This is the right half of the housing round a leg trainer's motor. It meets the left half on the machine's middle plane. Datum is that plane and the motor's axis, which lies level across it. The motor, 57 mm across, reaches 95 mm to the right. A handle bracket within 41 mm of the axis reaches 113 mm, and a 20 mm stub leaves it level and forward at 100 mm. Three M4 pillars have their shoulders 59 mm to the right, with 8 mm studs beyond, at (-116, -103), (-89, 11) and (-58, -73) mm forward and up. A spine housing 72 mm thick enters from below and behind. A display block, 54 mm wide, rises through the top from 27 mm behind the axis to 25 mm ahead of it. A brake fan, 40 mm square, blows down and 30 degrees forward from (-25, -62) mm, centred 39 mm to the right, and needs an outlet below for 2.5 litres a second. Fingers must stay out, and the material must not feed a fire. Users see and wipe this piece; 2,000 a year.

Only motor and bracket reach far out, so the cover is 75 mm deep and just a barrel of at most 45 mm radius goes on to 143 mm. That keeps the rest slim beside the user's knees. Flame-retardant PC-ABS is moulded with 2.5 mm walls, drafted so that it leaves the mould.

Three inner bosses take threaded inserts for the pillars, so no screw shows on this side. A 3 mm lip locates the left half. The notches for spine and display block leave 0.3 mm where they are tightest, and their edges slant so the mould can shut on them. Beside the display block that slant opens the gap to 1.7 mm at the middle plane.

Six slots, 36 mm long and about 4 mm wide, let the fan's air out downward at about 3 m/s and keep fingers out. They lie across the mould's opening and need one slide. The stub's 21 mm hole also lies across it, and drilling that is cheaper than a second slide.

The part in build123d (millimetres):

```python
"""Right head cover, in the column's frame. Column and neck are the lower and upper part of the spine housing.

Z points to the right from the middle plane. The motor's axis lies at X 237, Y 494, and X points forward and 30 degrees up.
"""

import functools
import math
from build123d import *

LEAN = 30
WALL, DRAFT, LIP_HIGH, GAP = 2.5, 1.5, 3, 0.3
SHUT_OFF = 3
COLUMN_HALF, COLUMN_EDGE, COLUMN_R, SEAM_U = 36, 24, 165, 451.3
COLUMN = [(0, 0, COLUMN_R), (COLUMN_R - 30, 530, 30), (86, 530, 30), (-127, 233, -100)]
NECK = [(-5, 714, 47), (85, 397, 30), (207, 408, 30)]
NOSE_V, NOSE_U = 237, 494
HEAD = [(NOSE_V, NOSE_U, 48), (79, 531, 53), (92, 490, 44)]
HEAD_RIGHT, HEAD_LEFT, HEAD_EDGE = 75, 85, 10
BARREL_R, BARREL_END, BARREL_EDGE, BARREL_BLEND = 45, 143, 9, 8
RECESS, RECESS_DEEP = [(-12, -2, 12.5), (16, -11.5, 3), (16, 7.5, 3)], 4
HEAD_POSTS, POST_RIGHT, POST_LEFT = [(85, 463), (165, 548), (150, 460)], 59, -74
VENT_WIDE = 4
FAN_VENTS, FAN_VENT_W = range(168, 204, 7), (22, 58)  # places along the head's underside
STUB_D = 20
STUB_W = 100
STUB_X = -10
PIVOT_HALF = 27
PIVOT_FRONT = 25
PIVOT_REAR = -27
CLEAR = {3: 3.4, 4: 4.5, 5: 5.5, 6: 6.6, 8: 9}


def polar(r, angle, centre=(0, 0)):
    return centre[0] + r * math.cos(math.radians(angle)), centre[1] + r * math.sin(math.radians(angle))


def turn(point, angle, centre=(0, 0)):
    """A point turned about the origin, then shifted to centre."""
    return polar(math.hypot(*point), math.degrees(math.atan2(point[1], point[0])) + angle, centre)


def at_nose(x, y, *r):
    """A level point measured from the motor's axis, in the column's frame."""
    return *turn((x, y), -LEAN, (NOSE_V, NOSE_U)), *r


def wrap(circles, inset=0):
    """A closed run of tangents and arcs, anticlockwise round circles (x, y, r); r < 0 is a hollow, r = 0 a corner."""
    circles = [(x, y, r - inset) for x, y, r in circles]
    pairs = list(zip(circles, circles[1:] + circles[:1]))
    normals = [math.degrees(math.atan2(b[1] - a[1], b[0] - a[0]) - math.acos((a[2] - b[2]) / math.dist(a[:2], b[:2]))) for a, b in pairs]
    edges = []
    for k, (a, b) in enumerate(pairs):
        before, after = normals[k - 1], normals[k]
        swing = (after - before) % 360 if a[2] > 0 else -((before - after) % 360)
        if a[2]:
            edges.append(Edge.make_three_point_arc(*(polar(a[2], before + swing * f, a) for f in (0, 0.5, 1))))
        edges.append(Edge.make_line(polar(a[2], after, a), polar(b[2], after, b)))
    return Wire(edges)


def outline(circles, inset=0):
    return Face(wrap(circles, inset))


def rod(d, start, end, at=(0, 0), draft=0):
    """A cylinder along Z, d across at its start; with draft it widens toward its end."""
    plane, long = Plane((*at, start), z_dir=(0, 0, math.copysign(1, end - start))), abs(end - start)
    if draft:
        return Solid.make_cone(d / 2, d / 2 + long * math.tan(math.radians(draft)), long, plane)
    return Solid.make_cylinder(d / 2, long, plane)


def bore(d, start, way, long):
    return Solid.make_cylinder(d / 2, long, Plane(tuple(start), z_dir=tuple(way)))


def prism(face, start, end):
    return Solid.extrude(face.moved(Pos(0, 0, start)), (0, 0, end - start))


def skin(circles, high, edge, inset=0, draft=DRAFT):
    """A drafted body on an outline, with its upper edge rounded."""
    with BuildPart() as body:
        extrude(outline(circles, inset), high - inset, taper=draft)
        fillet(body.edges().group_by(Axis.Z)[-1], edge - inset)
    return body.solid()


def sided(shape, side):
    return shape if side > 0 else shape.mirror(Plane.XY)


@functools.cache
def head_skin(side, inset=0):
    if side < 0:
        return sided(skin(HEAD, HEAD_LEFT, HEAD_EDGE, inset), side)
    root = HEAD_RIGHT - 2 * HEAD_EDGE
    with BuildPart() as body:
        add(skin(HEAD, HEAD_RIGHT, HEAD_EDGE, inset))
        add(rod(2 * (BARREL_R - inset), root, BARREL_END - inset, (NOSE_V, NOSE_U), -1))
        fillet(body.edges().group_by(Axis.Z)[-1], BARREL_EDGE - inset)
        barrel = max(body.faces().filter_by(GeomType.CONE), key=lambda face: face.bounding_box().max.Z)
        fillet([edge for edge in barrel.edges() if edge.bounding_box().max.Z < HEAD_RIGHT + 1], BARREL_BLEND + inset)
    return body.solid()


def lip(circles):
    """The right cover's locating lip."""
    return prism(Face(wrap(circles, WALL / 2 + 0.1), [wrap(circles, WALL)]), 0, -LIP_HIGH)


def rebate(circles):
    return prism(outline(circles, WALL / 2 - 0.1), 1, -LIP_HIGH - GAP)


def barrel_recess(inset=0):
    sunk = Solid.extrude_taper(outline([at_nose(*circle) for circle in RECESS], -inset), (0, 0, RECESS_DEEP + 1 + inset), 8)
    return sunk.mirror(Plane.XY).moved(Pos(0, 0, BARREL_END + 1))


def head_wells():
    """Screw wells and the hole for the handle's stub in the left head cover."""
    wells = [rod(9, POST_LEFT - WALL, -HEAD_LEFT - 1, at, 1).fuse(rod(CLEAR[4], POST_LEFT, POST_LEFT - WALL, at)) for at in HEAD_POSTS]
    return [*wells, rod(STUB_D + 1, -HEAD_LEFT - 1, WALL - HEAD_LEFT, at_nose(STUB_X, 0))]


def fan_vents():
    """The fan's outlet in the underside of the right head cover."""
    low, high = FAN_VENT_W
    with BuildPart() as vents:
        with BuildSketch(Plane.XZ.offset(-SEAM_U - 1)):
            with Locations(*[(v, (low + high) / 2) for v in FAN_VENTS]):
                SlotOverall(high - low, VENT_WIDE - 0.2, rotation=90)
        extrude(amount=8, taper=-1)
    return vents.solids()


def pivot_notch():
    left, right, half = PIVOT_REAR - GAP, PIVOT_FRONT + GAP, PIVOT_HALF + GAP
    lean = half * math.tan(math.radians(SHUT_OFF))
    corners = [(left - lean, 0), (left, -half), (right, -half), (right + lean, 0), (right, half), (left, half)]
    notch = Solid.extrude(Face(Wire.make_polygon([(x, 30, w) for x, w in corners])), (0, 30, 0))
    return notch.moved(Pos(NOSE_V, NOSE_U) * Rot(0, 0, -LEAN))


@functools.cache
def spine_notches(side):
    """The room that column and neck take in a head cover; below their rounds its edges lean more than their walls."""
    wider = (COLUMN_HALF - COLUMN_EDGE) * math.tan(math.radians(SHUT_OFF - DRAFT))
    column, neck = (sided(skin([(x, y, r + wider) for x, y, r in circles], COLUMN_HALF, COLUMN_EDGE, -GAP, SHUT_OFF), side) for circles in (COLUMN, NECK))
    return column.split(Plane.XZ.offset(-SEAM_U - 8), Keep.TOP), neck.split(Plane.XZ.offset(-SEAM_U - 2), Keep.BOTTOM)


side = 1
drilled = True

if side > 0:
    bosses = [rod(10, POST_RIGHT, HEAD_RIGHT, at, 1) for at in HEAD_POSTS] + [barrel_recess(WALL)]
else:
    bosses = [rod(13, POST_LEFT, -HEAD_LEFT, at, 1) for at in HEAD_POSTS]
with BuildPart() as cover:
    add(head_skin(side))
    add(head_skin(side, WALL).cut(*bosses), mode=Mode.SUBTRACT)
    if side > 0:
        add(lip(HEAD))
        add([barrel_recess(), *fan_vents(), *(rod(5, POST_RIGHT, POST_RIGHT + 10, at) for at in HEAD_POSTS)], mode=Mode.SUBTRACT)
        if drilled:
            add(bore(STUB_D + 1, (*at_nose(30, 0), STUB_W), (*polar(1, -LEAN), 0), 20), mode=Mode.SUBTRACT)
    else:
        add([rebate(HEAD), *head_wells()], mode=Mode.SUBTRACT)
    for half in (1, -1) if side > 0 else (-1,):
        for notch in spine_notches(half):
            add(notch, mode=Mode.SUBTRACT)
    add(pivot_notch(), mode=Mode.SUBTRACT)

result = cover.part
```
